A pool robot's pump shaft, 8 mm across, must leave its dry housing through two lip seals of 8 × 22 × 7, which need a 22 H8 seat. Along the shaft from the motor's face, the housing's flat nose, 74 mm across, is at 3.5 mm, and a 22 mm centring boss on the motor reaches 5 mm. Four M5 flange bolts on a 50 mm circle clamp everything to the motor. These holes lead into the dry side too, at up to 0.3 bar. The water flows in from all round to a duct, whose mouth is 85 mm across at 22 mm; the propeller's hub begins at 24. With the filter out a hand can get here, and gaps must stay under 8 mm. 20,000 a year.

Seals, bolts and finger guard all stand on the same axis, so one moulding, drawn along it, can do the three jobs. Glass-filled PBT holds its size in water.

The motor's boss enters the carrier by 1.5 mm and centres it on the shaft. The seals' seat follows, 14 mm long and without draft, since a taper would leave one seal loose; its polished core is drawn while the mould is still shut. A 2 mm end wall with a 9 mm hole keeps the seals in.

A groove 1.5 mm deep takes an O-ring 61 × 2 against the nose, squeezed by a quarter. It lies outside the bolts, so each bolt has its own O-ring, 5 × 1.5, in a counterbore 1.15 deep.

At the edge stand 40 fins, 13.5 mm high, and end 1.5 mm before the duct. Water passes between them, through gaps that narrow to about 3.5 mm. The way past their ends, round the duct's lip, sets their number. With 24 fins the gaps would narrow to about 7 mm, which is within the limit, but a 9 mm ball would still slip round the lip, since it can sink in between two fins. With 40, the largest ball touches two fins' outer corners, 4.3 mm apart, and the lip, 7.05 mm from the line between them: it measures 7.05 + 2.15² / 7.05 = 7.7 mm, under the limit of 8. The price is about 15% of the water's way between the fins.

CAD program (FreeCAD, mm):

```python
"""Seal carrier."""

import math
import FreeCAD as App
import Part
from FreeCAD import Vector

DRAFT = 1
SEAL_D = 22
SEAL_W = 7
PUMP_PCD = 50
PUMP_BOSS = 5
PUMP_SHAFT = 8
PUMP_BOLT = 5
HUMP_R, NOSE_T, CARRIER_T, GUARD_FINS = 37, 3.5, 3.5, 40  # so many fins stop a ball of 8 past their ends too
RING_SEAT_D, RING_SEAT = 8.7, 1.15  # for an O-ring 5 x 1.5 under each bolt's flange
DUCT_AT = 22


def slope(degrees):
    return math.tan(math.radians(degrees))


def polar(r, degrees):
    return r * math.cos(math.radians(degrees)), r * math.sin(math.radians(degrees))


def oblong(x0, x1, y0, y1, z):
    return Part.makePolygon([Vector(x0, y0, z), Vector(x1, y0, z), Vector(x1, y1, z), Vector(x0, y1, z), Vector(x0, y0, z)])


def turned(profile):
    """A profile (radius, height) turned about the Z axis."""
    points = [Vector(r, 0, z) for r, z in profile]
    return Part.Face(Part.makePolygon(points + points[:1])).revolve(Vector(0, 0, 0), Vector(0, 0, 1), 360)


def pump_screws():
    return [polar(PUMP_PCD / 2, 45 + 90 * k) for k in range(4)]


def carrier_end():
    return PUMP_BOSS + 0.2 + 2 * SEAL_W


def make_seal_carrier():
    """On the housing's nose, centred by the pump motor's boss; it holds two lip seals and the O-rings. A ring of fins keeps fingers from the propeller while the filter is out."""
    face, top, end, r = NOSE_T, NOSE_T + CARRIER_T, carrier_end(), SEAL_D / 2
    carrier = turned([(0, face), (30.2, face), (30.2, face + 1.5), (32.9, face + 1.5), (32.9, face), (HUMP_R - 1, face), (HUMP_R - 1.04, top), (r + 3.2, top), (r + 2.8, end + 2), (0, end + 2)])
    carrier = carrier.cut(turned([(0, face), (r + 0.4, face), (r + 0.02, face + 0.6), (r + 0.02, PUMP_BOSS), (r, PUMP_BOSS + 0.2), (r, end), (0, end)]))  # the seals' seat is 22 H8, without draft
    carrier = carrier.cut(Part.makeCylinder((PUMP_SHAFT + 1) / 2, 4, Vector(0, 0, end - 1)))

    tip = DUCT_AT - 1.5
    inset = slope(DRAFT) * (tip - top)
    fin = Part.makeLoft([
        oblong(HUMP_R - 5.2, HUMP_R - 1.1, -0.9, 0.9, top),
        oblong(HUMP_R - 5.2 + inset, HUMP_R - 1.1 - inset, -0.9 + inset, 0.9 - inset, tip),
    ], True, True)
    fins = [fin.rotated(Vector(0, 0, 0), Vector(0, 0, 1), (k + 0.5) * 360 / GUARD_FINS) for k in range(GUARD_FINS)]
    carrier = carrier.multiFuse(fins).removeSplitter()

    for x, y in pump_screws():
        carrier = carrier.cut(Part.makeCylinder((PUMP_BOLT + 0.3) / 2, CARRIER_T + 2, Vector(x, y, face - 1)))
        carrier = carrier.cut(Part.makeCylinder(RING_SEAT_D / 2, RING_SEAT + 1, Vector(x, y, top - RING_SEAT)))
    return carrier


result = make_seal_carrier()
Part.show(result)
```
